This is the upper half of the cover round a robot's head, 40 a year, in a hall with oil mist; a like half faces it across the plane z = 0. With x along the head from the wrist's centre and y across, it must clear a 200 mm flange on the axis at the rear, a 54 mm hose entering from behind at z = 190, a 126 mm square motor at x = 470 that rises to z = 278, and a 76 mm square coupler at x = 735 that starts at z = 248 and turns ±90° about z. It is held by two M6 screws on a bracket at x = 325 (y = 40 and −48, z = 315, falling 5.3° forward) and by one on a clip at x = 840, z = 51, which leans 9°.

A light cover with soft edges at 40 a year means vacuum-formed sheet: ABS, drawn here with an even wall of 4 mm and corners of 22 mm.

The roof follows what lies under it. It falls from 330 to 290 mm, matching the bracket's slope and leaving 18 mm over the motor, then drops to 204 mm at the front. The sides lean only 2° to keep the head narrow. The draw is deeper than the shell is wide: about 0.65 m² of skin comes out of a rim of 0.18 m², so a 4 mm sheet would average only 1.1 mm. The sheet must therefore be 12 mm, blown up first and pushed in by a plug, which averages 3.3 mm; the screws' sleeves are cut to the wall found at each hole. The sheet will be thinnest at the upper corners, and I will measure the first one there.

Openings are routed afterwards. The rear one is 210 mm round, 5 mm clear of the flange, with a 62 mm slot for the hose. Round the coupler, roof and sides are cut away above z = 218, 30 mm below where it begins. The lower edge stops at z = 7 in front and climbs to 70 at the rear, so two like halves never touch. The screw holes are 11 mm for 9 mm sleeves, which lets the shell swell.

The model, in CadQuery:

```python
"""Upper head shell."""

import math
import cadquery as cq

HOSE_D = 54
HEAD_W = 136
HEAD_NOSE_X = 841
STAY_X = 325
SKIN = 4
RIM_X, RIM_Y = (152, 852), 128
SIDE_DRAFT, NOSE_DRAFT = math.radians(2), math.radians(9)
HEIGHT, CORNER = 400, 22
FACETS = (((205, 330), (640, 290)), ((150, 252), (205, 330)), ((640, 290), (818, 204)))
HEAD_SEAM, HEAD_FORK, HEAD_NECK_D, HEAD_HOSE_Z, HEAD_NOTCH = 7, (490, 70), 210, 190, (640, 795, 218, 28)
HEAD_SCREW_Z = 50
PLATE_T = 4
BEND_R = 1.5 * PLATE_T
COVER_HOLE = 11


def walls_of():
    """The planes of a formed shell's walls; their normals point outward."""
    c, s = math.cos(SIDE_DRAFT), math.sin(SIDE_DRAFT)
    planes = [
        cq.Plane((RIM_X[0], -RIM_Y, 0), (1, 0, 0), (0, -c, s)),
        cq.Plane((RIM_X[1], 0, 0), (0, 1, 0), (math.cos(NOSE_DRAFT), 0, math.sin(NOSE_DRAFT))),
        cq.Plane((RIM_X[1], RIM_Y, 0), (1, 0, 0), (0, c, s)),
        cq.Plane((RIM_X[0], 0, 0), (0, 1, 0), (-c, 0, s)),
    ]
    return planes + [cq.Plane((a[0], 0, a[1]), (0, 1, 0), (a[1] - b[1], 0, b[0] - a[0])) for a, b in FACETS]


def tub(inside=0):
    """The solid inside a shell's face, so far in; it runs on below z = 0."""
    past = 2 * CORNER
    solid = cq.Workplane("XY").box(1000, 400, HEIGHT + past, centered=(False, True, False)).translate((0, 0, -past))
    for wall in walls_of():
        solid = solid.cut(cq.Workplane(wall).workplane(offset=-inside).rect(4000, 4000).extrude(1000))
    return solid.edges("not <Z").fillet(CORNER - inside)


rear, half = RIM_X[0], RIM_Y
x0, x1, low, corner = HEAD_NOTCH

skin = tub().cut(tub(SKIN))
skin = skin.intersect(
    cq.Workplane("XY", origin=(500, 0, HEAD_SEAM)).rect(1200, 600).extrude(HEIGHT + 10 - HEAD_SEAM)
)

# way for the coupler
coupler = (
    cq.Workplane("XY", origin=((x0 + x1) / 2, 0, low))
    .rect(x1 - x0, 2 * (half - 20))
    .extrude(80)
    .edges("|Z")
    .fillet(12)
)
skin = skin.cut(coupler)

# forked seam and notch for the coupler, square to the opposite side wall
side = cq.Plane((0, -half - 2, 0), (1, 0, 0), (0, -math.cos(SIDE_DRAFT), -math.sin(SIDE_DRAFT)))
fork = (
    cq.Workplane(side)
    .polyline([
        (rear - 25, -20),
        (HEAD_FORK[0] + 25, -20),
        (HEAD_FORK[0] + 25, HEAD_SEAM - 5),
        (rear + 30, HEAD_FORK[1]),
        (rear - 25, HEAD_FORK[1]),
    ])
    .close()
    .extrude(-46)
    .edges()
    .filter(lambda e: abs(e.Center().x - (rear + 30)) < 1)
    .fillet(40)
)
notch = (
    cq.Workplane(side)
    .center((x0 + x1 + 60) / 2, low + 65)
    .rect(x1 + 60 - x0, 130)
    .extrude(-46)
    .edges(cq.selectors.ParallelDirSelector(side.zDir))
    .fillet(corner)
)
for pocket in (fork, notch):
    skin = skin.cut(pocket).cut(pocket.mirror("XZ"))

# way for the wrist, square to the nose wall; y points down
behind = cq.Plane((rear - 2, 0, 0), (0, 1, 0), (-math.cos(NOSE_DRAFT), 0, -math.sin(NOSE_DRAFT)))
neck = cq.Workplane(behind).circle(HEAD_NECK_D / 2).extrude(-44)
wrist = (
    cq.Workplane(behind)
    .center(0, (25 - HEAD_FORK[1]) / 2)
    .rect(2 * half + 50, HEAD_FORK[1] + 25)
    .extrude(-44)
)
skin = skin.cut(neck.union(wrist))

# slot for the hose
top, bottom = 4 - HEAD_HOSE_Z, 10 - HEAD_NECK_D / 2
hose = (
    cq.Workplane(behind)
    .workplane(offset=-15)
    .center(0, (top + bottom) / 2)
    .slot2D(bottom - top + HOSE_D + 8, HOSE_D + 8, 90)
    .extrude(-42)
)
skin = skin.cut(hose)

# holes over the clinch nuts of the head stay
(ax, az), (bx, bz) = FACETS[0]
stay_root = HEAD_W / 2 - BEND_R
stay_holes = (
    cq.Workplane(cq.Plane((STAY_X, 0, 300), (0, 1, 0), (az - bz, 0, bx - ax)))
    .pushPoints([(stay_root - 22, 0), (stay_root - 110, 0)])
    .circle(COVER_HOLE / 2)
    .extrude(30)
)
skin = skin.cut(stay_holes)

# hole over the clinch nut of the end clip
root = (
    (RIM_X[1] - HEAD_NOSE_X + BEND_R) * math.cos(NOSE_DRAFT) - SKIN - BEND_R - PLATE_T
) / math.sin(NOSE_DRAFT)
clip_hole = (
    cq.Workplane(cq.Plane(
        (HEAD_NOSE_X - BEND_R, 0, root), (0, 1, 0), (math.cos(NOSE_DRAFT), 0, math.sin(NOSE_DRAFT))
    ))
    .center(0, HEAD_SCREW_Z - root)
    .circle(COVER_HOLE / 2)
    .extrude(20)
)
skin = skin.cut(clip_hole)

result = skin
```
